- Foot for two upright 8 mm guide rods. A heavy slide runs on them and, if dropped, lands on rubber buffers round their lower ends.
- Datum: midway between the rods, at their lower end faces; x right, y back, z up.
- Rods at x = ±25.5, each held by an M5 screw from below. Buffers are 18 mm in diameter.
- Peak load of a drop: 1.3 kN down, both rods together (estimate).
- Support available: a sheet wall in front with its rear face at y = -20, and a base plate at z = -62 whose left edge is at x = -25.
- Side room: x = -38 to 38. Low on the left, a removable panel curves inward from x = -40, with a 14 mm inside radius starting at z = -50.
- A 3.2 mm solvent tube crosses from front to back at x = 0, z = -53.
- We build 1,000 a year.

A drop sends 1.3 kN into a bridge between the front wall and the base, so I make a folded channel. Its front lip is welded to the wall and its rear flange stands on the base. The rods sit midway between the two, which share the load equally.

Thickness comes from bending. Over a 37 mm span the moment is 1,300 x 37 / 4 = 12,000 N mm. Across the two screw holes 58 mm of width remains, so 3 mm sheet sees 12,000 / (58 x 3² / 6) = 138 MPa. Aluminium 5052-H32 yields at about 190 MPa. In 2 mm sheet the stress would be 310 MPa, and the channel would stay bent.

The rear flange has two notches, 18 mm high: one 16 mm wide for the tube, one 4 mm wide at the left corner for the curved panel. Laser cutting and folding suit the shape, with a 4 mm inside radius for the thicker sheet.

The part in FreeCAD (millimetres):

```python
"""Guide bracket. The datum between the rods is at (-138, 105, 74) here; the axes point the same way."""

from math import cos, radians, sin
import FreeCAD as App
import Part
from FreeCAD import Vector

T, BEND_R = 2, 2
B = T + BEND_R
FLANGE = 22
CLEAR = {3: 3.4, 4: 4.5, 5: 5.5}
SIDE = 180
BASE_Z = 12
TOWER_X, TOWER_Y = -98, 83
COLUMN_X = -138
COLUMN_Y = 36
VALVE_L = 57
CARRIAGE_T = 24
GUIDE_SPAN = 51
GUIDE_Y0 = COLUMN_Y + VALVE_L + CARRIAGE_T / 2
BRACKET_Z = 74
BRACKET_T = 3
BRACKET_R = 4

GUIDES = [Vector(COLUMN_X + x * GUIDE_SPAN / 2, GUIDE_Y0, BRACKET_Z) for x in (-1, 1)]


def block(x0, x1, y0, y1, z0, z1):
    return Part.makeBox(x1 - x0, y1 - y0, z1 - z0, Vector(x0, y0, z0))


def drill(places, d, depth):
    return [Part.makeCylinder(d / 2, depth, p - Vector(0, 0, depth)) for p in places]


bend = BRACKET_T + BRACKET_R
x0, x1, y0, y1 = 7 - SIDE, TOWER_X - T - B, TOWER_Y + T + bend, GUIDE_Y0 + 13
bend_z = BRACKET_Z - bend
fore_z = BRACKET_Z - FLANGE - BRACKET_T


def line(start, end):
    return Part.LineSegment(Vector(x0, *start), Vector(x0, *end)).toShape()


def arc(y, r, start, end):
    """Arc about the bend axis at y, between two angles in the YZ plane."""
    angles = [radians(a) for a in (start, (start + end) / 2, end)]
    return Part.Arc(*[Vector(x0, y + r * cos(a), bend_z + r * sin(a)) for a in angles]).toShape()


section = Part.Wire([
    line((y0 - bend, fore_z), (y0 - bend, bend_z)),
    arc(y0, bend, 180, 90),
    line((y0, BRACKET_Z), (y1, BRACKET_Z)),
    arc(y1, bend, 90, 0),
    line((y1 + bend, bend_z), (y1 + bend, BASE_Z)),
    line((y1 + bend, BASE_Z), (y1 + BRACKET_R, BASE_Z)),
    line((y1 + BRACKET_R, BASE_Z), (y1 + BRACKET_R, bend_z)),
    arc(y1, BRACKET_R, 0, 90),
    line((y1, BRACKET_Z - BRACKET_T), (y0, BRACKET_Z - BRACKET_T)),
    arc(y0, BRACKET_R, 90, 180),
    line((y0 - BRACKET_R, bend_z), (y0 - BRACKET_R, fore_z)),
    line((y0 - BRACKET_R, fore_z), (y0 - bend, fore_z)),
])
part = Part.Face(section).extrude(Vector(x1 - x0, 0, 0))

for left, right in ((x0, x0 + 4), (COLUMN_X - 8, COLUMN_X + 8)):  # clear of the left panel and the outlet line
    part = part.cut(block(left, right, y1, y1 + bend, BASE_Z, BASE_Z + 18))
part = part.cut(drill(GUIDES, CLEAR[5], BRACKET_T))

result = part.removeSplitter()
Part.show(result)
```
